This middle shell carries the rest of a 245 g folding quadcopter. Axes: x left, y aft, z up from the feet.

- Belly seam: z 33.5 ahead of y −12, falling to 18.8 at −4. Cover seam: z 44.8 ahead of y −22, rising to 46.5 at −15.
- Arm pins, 4 mm, 5.8 mm collars: (±23, −28.3) above z 43.7; (±27, 30) above z 18.8. Each takes 1.8 N thrust up to 80 mm out and 23 N spring push.
- Front arms swing 116° aft from 25° ahead of x.
- 1.7 mm screws: tray (±19, 0/21, z 20.2); belly (±23.7, −43.5, z 35.5).
- Cover hooks, 0.9 × 2.8: (±17.9, −12/44), sliding 1.5.
- Camera mounts, 3 mm necks: (±6.5, −55.5/−29.5), underside z 40.4.
- Satellite receiver with its shield, 20 mm square: y −43. The plug of its lead, 7 × 2.8, passes down through the deck at y −27.6.
- Battery, 33.2 wide, top z 44.8, enters from the tail; latches catch at (±20.5, 47.5).

Warm air leaves through both flanks, each behind a 0.3 mm mesh that is glued in from outside. 50,000 yearly.

Many bosses, slots and jaws in one light shell, 50,000 times a year, mean injection moulding. PC-ABS is tough enough for knocks. I core the shell from below, and only the two flank vents need slides.

Walls are 1.2 mm and the upper deck is 1.1. Around the camera mounts the deck drops into a well with a 1.2 mm floor, which also seats the satellite receiver low under the cover. A 30 × 54 mm opening over the battery saves material.

The pins press into 3.96 mm bores. 0.04 mm on 3.96 keeps the PC-ABS stretched by 1%, about what it stands for good; a 3.9 mm bore would stretch it by 2.6%, and the bosses that hold the arms could crack. Each bore starts with a recess for the pin's collar, which sets how far the pin goes in. In the rear jaws each pin sits in a 7.2 mm boss with six 0.8 mm ribs out to 9.8 mm, and the bore runs on past the pin up to z 23.5, which leaves 1.2 mm of roof. A solid seat 9.8 mm across would be a lump over 6 mm deep on 1.2 mm walls, which would sink and hold voids. Each front arm slot ends in a face that stops the open arm, and a rib braces the shoulder behind it.

The tray screws go into long hanging bosses, the front pair tied to the flanks. At the tail, two small posts catch the battery's latches, and the side walls are cut away for the fingers.

CAD program (CadQuery, mm):

```python
"""Main body."""

import math
import cadquery as cq

SIDES = (1, -1)
WALL, DRAFT = 1.2, 1.0
FAR = 200  # reach of cutting blocks
PILOT = 1.35
FRONT_PIVOT, REAR_PIVOT = (23, -28.3), (27, 30)
FRONT_JAW_Z, REAR_JAW_Z = 33.5, 8.6  # upper faces of the lower jaws
FRONT_OPEN = -25.3  # direction of the left arm
FRONT_FOLD, SLOT_RELIEF = 116.2, 1.5  # a folded front arm stops with its pod on the flank
KNUCKLE_R = 7.4
KNUCKLE_H = 10
FORK_PLAY = 0.2
FORK_H = KNUCKLE_H + FORK_PLAY
PIN_D = 4
PIN_PRESS = 0.04  # stretches the bore by 1%, about what PC-ABS stands for good
PIN_GRIP = 3.2
COLLAR_D, COLLAR_H = 5.8, 0.6  # the pin is pressed in up to its collar, which also takes the spring's thrust
SEAT_D, SEAT_RIB = 9.8, 0.8  # across the ribs round a rear pin's boss, and their thickness
REAR_BORE_Z = 23.5  # leaves 1.2 of roof over a rear pin
PIN_BOSS_D = 7.2
ARM_W = 9.6
FRONT_BEAM_Y = -5.2
GUSSET_X = 13
WAIST_Z, NOSE_SEAM_Z, TAIL_SEAM_Z = REAR_JAW_Z + FORK_H, 44.8, 46.5
NOSE_Y, TAIL_Y, TAIL_CORNER_Y = -74.4, 58.7, 50.5
STEP_Y, RAMP_Y = (-12, -4), (-22, -15)
SHOULDER_DECK_Z = FRONT_JAW_Z + FORK_H
LOWER_SEAM = [(-FAR, FRONT_JAW_Z), (STEP_Y[0], FRONT_JAW_Z), (STEP_Y[1], WAIST_Z), (FAR, WAIST_Z)]
UPPER_SEAM = [(-FAR, NOSE_SEAM_Z), (RAMP_Y[0], NOSE_SEAM_Z), (RAMP_Y[1], TAIL_SEAM_Z), (FAR, TAIL_SEAM_Z)]
DECK_T, NOSE_WALL = NOSE_SEAM_Z - SHOULDER_DECK_Z, 1.7
WAIST_X, FLANK_LEAN, FLANK_TAPER = 22.9, 0.055, 0.02


def flank(y, z):
    """A point on the left flank, which leans in and narrows to the tail."""
    return (WAIST_X - FLANK_LEAN * (z - WAIST_Z) - FLANK_TAPER * (y - STEP_Y[1]), y, z)


def across(p, q):
    """The facet that runs straight across the body through two points (y, z)."""
    return ((0, *p), (10, *p), (0, *q))


NOSE_TOP, NOSE_LOW, BROW_TOP = (16.5, NOSE_Y, 46), (15.1, -73.5, 36), (28.6, -63.4, 46)
BROW_LOW, SHOULDER_LOW, ARMPIT = (29.6, -60.5, FRONT_JAW_Z), (33.2, -24.2, FRONT_JAW_Z), (22.4, -15, FRONT_JAW_Z)
SHOULDER_TOP = (32.4, -24.3, 46)
UNDERSIDE = [NOSE_LOW[1:], (-65, 33.3), (-44, 30.3), (-30, 29.2)]
TAIL_LOW, TAIL_TOP = (17.4, TAIL_Y + 0.4, WAIST_Z), (14.8, TAIL_Y - 0.1, 50)
IN_NOSE = (0, -40, 38)
IN_HULL = (0, 20, 25)
IN_FORK = (24, 38, 15)
NOSE_FACE = across(NOSE_TOP[1:], NOSE_LOW[1:])
GRILLE_FACE = (NOSE_TOP, BROW_TOP, NOSE_LOW)
NOSE = [NOSE_FACE, GRILLE_FACE]
SHOULDER_UPPER = [(BROW_LOW, SHOULDER_LOW, SHOULDER_TOP), (SHOULDER_LOW, ARMPIT, SHOULDER_TOP)]
FLANK = (flank(STEP_Y[1], WAIST_Z), flank(TAIL_CORNER_Y, WAIST_Z), flank(STEP_Y[0], FRONT_JAW_Z))
HULL_UPPER = [FLANK, (flank(TAIL_CORNER_Y, WAIST_Z), TAIL_LOW, TAIL_TOP), across(TAIL_LOW[1:], TAIL_TOP[1:]), across((-26, 0), (-25, 60))]
FORK_PLAN, FORK_CORNER_R = [(14, 8.6), (36.2, 24.6), (36.2, 41.4), (14, 41.4)], 4
FORK_UPPER = [((23.3, 15.3, WAIST_Z), (36.2, 24.6, WAIST_Z), (23.3, 18.2, 30.7)), ((26, 20, 25.3), (26, 40, 25.3), (35, 30, 23.5)), ((33.5, 20, 23.8), (33.5, 40, 23.8), (36.2, 30, 22))]
RAIL_UPPER = [FORK_UPPER[0], ((26.2, 20, WAIST_Z), (25.4, 49, WAIST_Z), (25, 20, 30)), ((25, 20, 30), (24.3, 49, 30), (21, 30, 31.3)), across((49.3, WAIST_Z), (48.8, 30))]
STOP_RIB_Y = -44.4
SHOULDER_SCREW, SHOULDER_JOINT_Z = (23.7, -43.5), 35.5
BOSS_D = 3.8
COVER_HOOKS = [(17.9, -12), (17.9, 44)]
COVER_HOOK = (0.9, 2.8)
COVER_SLIDE = 1.5
VENT = [(20.8, 45.2), (37.5, 44.8), (40.6, 42.4), (40.8, 40.3), (22.6, 40.8)]  # y, z
MESH_LAP = 0.8
VENT_SINK = 0.7
VENT_DRAFT = 5
FACET_WALLS = {GRILLE_FACE: NOSE_WALL}
NOSE_DECK, NOSE_DECK_Y, NOSE_DECK_Z, DECK_WINDOW = (23, 38), -43, 40.4, (14, 15)
DAMPERS = [(6.5, -55.5), (6.5, -29.5)]
DAMPER_NECK = 3
GNSS_Y = -43
TOP_OPENING, TOP_OPENING_Y, SHOULDER_WINDOW, SHOULDER_WINDOW_AT = (30, 54), 22.5, (10, 14), (20.5, -55)
TRAY_Z = 19
TRAY_T = 1.2
TRAY_SCREWS = [(19, 0), (19, 21)]
LEAD_WINDOW = (7.4, 5.4)
LEAD_Y = -27.6
PACK_X = 16.6
PACK_TOP = 44.8
LATCH_TOP = 29.4
CATCH_X = 20.45
CATCH_Y = 47.6


def both(*points):
    """Points on the left side, with their twins on the right."""
    return [(side * p[0], *p[1:]) for p in points for side in SIDES]


def turned(point, angle, about=(0, 0)):
    c, s = math.cos(math.radians(angle)), math.sin(math.radians(angle))
    return (about[0] + c * point[0] - s * point[1], about[1] + s * point[0] + c * point[1])


def outline(points, radius=0):
    face = cq.Face.makeFromWires(cq.Wire.makePolygon([cq.Vector(x, y, 0) for x, y in points], close=True))
    return face.fillet2D(radius, face.Vertices()) if radius else face


def box_outline(w, h, at=(0, 0), radius=0):
    return outline([(at[0] + i * w / 2, at[1] + j * h / 2) for i, j in ((-1, -1), (1, -1), (1, 1), (-1, 1))], radius)


def inset(face, by):
    return cq.Face.makeFromWires(face.outerWire().offset2D(-by, "intersection")[0])


def raised(sketch, z0, z1, draft=0, on=cq.Plane.XY()):
    """Extrudes a sketch on a plane from level z0 to z1; draft narrows it on the way, or widens it if negative."""
    faces = sketch if isinstance(sketch, list) else [sketch]
    if draft < 0:
        spread = abs(z1 - z0) * math.tan(math.radians(draft))
        return raised([inset(f, spread) for f in faces], z1, z0, -draft, on)
    solids = [cq.Solid.extrudeLinear(f, cq.Vector(0, 0, z1 - z0), draft) for f in faces]
    place = cq.Location(on) * cq.Location((0, 0, z0))
    return cq.Workplane(obj=cq.Compound.makeCompound(solids).moved(place))


def pegs(places, d, z0, z1, draft=0):
    """Round bosses or holes of diameter d at level z0, which draft narrows toward z1."""
    height = abs(z1 - z0)
    tip = d / 2 - height * math.tan(math.radians(draft))
    seat, way = cq.Vector(0, 0, z0), cq.Vector(0, 0, math.copysign(1, z1 - z0))
    peg = cq.Solid.makeCone(d / 2, tip, height, seat, way) if draft else cq.Solid.makeCylinder(d / 2, height, seat, way)
    return cq.Workplane(obj=cq.Compound.makeCompound([peg.moved(cq.Location((x, y, 0))) for x, y in places]))


def below(seam, drop=0):
    """All that lies under a seam line (y, z), right across the body."""
    section = [(y, z - drop) for y, z in [*seam, (seam[-1][0], -FAR), (seam[0][0], -FAR)]]
    return cq.Workplane("YZ", origin=(-FAR, 0, 0)).polyline(section).close().extrude(2 * FAR)


def facet_plane(facet, inside, depth=0):
    """The plane of a facet, or one that far under it, facing away from the point inside."""
    a, b, c = [cq.Vector(*corner) for corner in facet]
    normal = (b - a).cross(c - a).normalized()
    if normal.dot(a - cq.Vector(*inside)) < 0:
        normal = normal * -1
    return cq.Plane(a - normal * depth, b - a, normal)


def faceted(facets, inside, wall=0, stock=None):
    """The block round the point inside that the facets bound, less a wall. Without stock it is the same on both sides."""
    block = stock or cq.Workplane("XY").box(90, 160, 70, centered=False).translate((-45, -85, -5))
    for facet in facets:
        thick = FACET_WALLS.get(facet, WALL) * wall / WALL
        one_sided = stock or facet[0][0] == facet[2][0] == 0
        for corners in [facet] if one_sided else [facet, [(-x, y, z) for x, y, z in facet]]:
            block = block.cut(cq.Workplane(facet_plane(corners, inside, thick)).rect(4 * FAR, 4 * FAR).extrude(2 * FAR))
    return block


def pair(shape):
    return shape.mirror("YZ", union=True)


def tangent_point(point):
    """Where a line from the point touches the knuckle."""
    angle = math.degrees(math.atan2(point[1], point[0]) + math.acos(KNUCKLE_R / math.hypot(*point)))
    return turned((KNUCKLE_R, 0), angle)


def fork_block(wall):
    """The upper jaw of the left rear fork."""
    plan = outline(FORK_PLAN)
    plan = plan.fillet2D(FORK_CORNER_R, [v for v in plan.Vertices() if v.Center().x > 36])
    stock = raised(inset(plan, wall) if wall else plan, WAIST_Z - 0.5, 32, DRAFT)
    return faceted(FORK_UPPER, IN_FORK, wall, stock)


def rail_block(wall):
    return faceted(RAIL_UPPER, IN_FORK, wall, cq.Workplane("XY").box(20, 60, 40, centered=False).translate((15, 0, 0)))


def upper_skin(wall=0):
    """Shoulders and flanks above the lower seam."""
    shoulders = faceted(SHOULDER_UPPER + [across((-13, 30), (-13.2, 40))], IN_NOSE, wall)
    return shoulders.union(faceted(HULL_UPPER, IN_HULL, wall))


def behind_nose(wall):
    return faceted([*NOSE, *map(across, UNDERSIDE, UNDERSIDE[1:])], IN_NOSE, wall)


def nose_end():
    return raised(box_outline(FAR, 50, (0, NOSE_Y - 5)), 0, 60)


def upper_forks(wall=0):
    return pair(fork_block(wall).union(rail_block(wall)))


def fork_slot():
    """The room that the left front arm sweeps. Its open end is a stop."""
    low, high = FRONT_BEAM_Y - ARM_W / 2, FRONT_BEAM_Y + ARM_W / 2
    start, fold = FRONT_OPEN, FRONT_FOLD + SLOT_RELIEF
    open_side = [(-4, low), (40, low)]
    shut_side = [(40, high), (GUSSET_X, high), tangent_point((GUSSET_X, high))]
    points = [turned(c, start, FRONT_PIVOT) for c in open_side] + [turned((50, 0), start + fold / 2, FRONT_PIVOT)] + [turned(c, start + fold, FRONT_PIVOT) for c in shut_side]
    fan = raised(outline(points), FRONT_JAW_Z, SHOULDER_DECK_Z, DRAFT)
    return fan.union(pegs([FRONT_PIVOT], 2 * KNUCKLE_R + 0.8, FRONT_JAW_Z, SHOULDER_DECK_Z, DRAFT))


def flank_plane():
    """On the left flank; its x and y run nearly along the body's y and z."""
    return cq.Plane(cq.Vector(*flank(0, 0)), cq.Vector(-FLANK_TAPER, 1, 0), facet_plane(FLANK, IN_HULL).zDir)


def nose_deck_well(wall=0):
    return raised(box_outline(NOSE_DECK[0] + 2 * wall, NOSE_DECK[1] + 2 * wall, (0, NOSE_DECK_Y), 2 + wall), NOSE_SEAM_Z - wall / 4, NOSE_DECK_Z + WALL - wall, 3)


def vent_cuts(reach=0.5):
    """The seat of the left side mesh, and the opening behind it."""
    return [raised(outline(VENT, 0.6), -VENT_SINK, reach, -VENT_DRAFT, flank_plane()), raised(inset(outline(VENT), MESH_LAP), -VENT_SINK, -WALL - 0.1, VENT_DRAFT, flank_plane())]


tray_top = TRAY_Z + TRAY_T
body = (
    upper_skin()
    .union(upper_forks())
    .intersect(below(UPPER_SEAM))
    .cut(upper_skin(WALL).intersect(below(UPPER_SEAM, DECK_T)))
    .cut(upper_forks(WALL))
    .cut(below(LOWER_SEAM))
    .cut(nose_end().cut(behind_nose(WALL + 0.05)))
)

# Nose deck for the camera and the satellite module, the opening over the battery, and the slots for the cover's hooks
windows = [box_outline(*TOP_OPENING, (0, TOP_OPENING_Y), 6), box_outline(*DECK_WINDOW, (0, GNSS_Y), 3), box_outline(*LEAD_WINDOW, (0, LEAD_Y), 1), box_outline(60, 12, (0, -72.5))]
windows += [box_outline(*SHOULDER_WINDOW, at, 3) for at in both(SHOULDER_WINDOW_AT)]
slot_l = COVER_HOOK[1] + COVER_SLIDE + 0.3
hook_slots = [box_outline(COVER_HOOK[0] + 0.3, slot_l, (x, y + slot_l / 2)) for x, y in both(*COVER_HOOKS)]
body = (
    body.union(nose_deck_well(WALL))
    .cut(nose_deck_well())
    .cut(pegs(both(*DAMPERS), DAMPER_NECK, NOSE_DECK_Z, NOSE_SEAM_Z))
    .cut(raised(windows, NOSE_DECK_Z - 1, TAIL_SEAM_Z))
    .cut(raised(hook_slots, NOSE_SEAM_Z, TAIL_SEAM_Z))
)

# Bosses
inner_skin = upper_skin(WALL / 2)
stop_rib = raised(box_outline(10, WALL, (SHOULDER_SCREW[0] + 5, STOP_RIB_Y)), SHOULDER_DECK_Z, SHOULDER_JOINT_Z + 0.2, 0.5)
tray_rib = raised(box_outline(4, 2.8, (TRAY_SCREWS[0][0] + 2, TRAY_SCREWS[0][1])), 40, tray_top, 0.5)
body = (
    body.union(pegs(both(SHOULDER_SCREW), BOSS_D + 0.4, SHOULDER_DECK_Z, SHOULDER_JOINT_Z, DRAFT))
    .union(pair(stop_rib.intersect(inner_skin)))
    .cut(pegs(both(SHOULDER_SCREW), PILOT, SHOULDER_JOINT_Z, SHOULDER_JOINT_Z + 5.6))
    .union(pegs(both(*TRAY_SCREWS), BOSS_D + 0.2, TAIL_SEAM_Z - 0.5, tray_top, 0.5))
    .union(pair(tray_rib.intersect(inner_skin)))
    .cut(pegs(both(*TRAY_SCREWS), 2.2, TAIL_SEAM_Z, tray_top + 5.5, 0.5))
    .cut(pegs(both(*TRAY_SCREWS), PILOT, tray_top, tray_top + 6))
)

# Upper jaws
body = (
    body.cut(pair(fork_slot()))
    .union(pegs(both(FRONT_PIVOT), PIN_BOSS_D, NOSE_SEAM_Z, SHOULDER_DECK_Z + PIN_GRIP - 0.4, DRAFT))
    .cut(pegs(both(FRONT_PIVOT), PIN_D - PIN_PRESS, SHOULDER_DECK_Z, 50))
)
# A rear pin's boss stands on three crossed ribs, since a solid seat would sink
seat = pegs([REAR_PIVOT], PIN_BOSS_D, WAIST_Z, 32, -DRAFT)
for angle in (30, 90, 150):
    rib = outline([turned((i * SEAT_D / 2, j * SEAT_RIB / 2), angle, REAR_PIVOT) for i, j in ((-1, -1), (1, -1), (1, 1), (-1, 1))])
    seat = seat.union(raised(rib, WAIST_Z, 32, -0.5))
for jaw in (fork_block(WALL / 2), rail_block(WALL / 2)):
    body = body.union(pair(seat.intersect(jaw)))
body = body.cut(pegs(both(REAR_PIVOT), PIN_D - PIN_PRESS, WAIST_Z, REAR_BORE_Z))
for pivot, z in ((FRONT_PIVOT, SHOULDER_DECK_Z), (REAR_PIVOT, WAIST_Z)):
    body = body.cut(pegs(both(pivot), COLLAR_D + 0.1, z, z + COLLAR_H))
    body = body.cut(pegs(both(pivot), PIN_D + 0.5, z + COLLAR_H, z + COLLAR_H + 0.35, 45))

# Battery mouth with the catches for its latches, and the vents
catches = [box_outline(2.2, 1.1, at) for at in both((CATCH_X + 1, CATCH_Y + 0.45))]
body = (
    body.union(raised(catches, LATCH_TOP + 0.9, WAIST_Z, 0.5))
    .cut(raised(box_outline(2 * CATCH_X + 0.1, 10, (0, CATCH_Y + 4)), WAIST_Z, LATCH_TOP + 0.4, 0.5))
    .cut(raised(box_outline(2 * PACK_X + 0.8, 20, (0, 60)), WAIST_Z, PACK_TOP + 0.3, 0.5))
    .cut(raised(box_outline(60, 20, (0, TAIL_CORNER_Y + 10.1)), WAIST_Z, LATCH_TOP + 0.4, 0.5))
)
for vent in vent_cuts():
    body = body.cut(pair(vent))

result = body
```
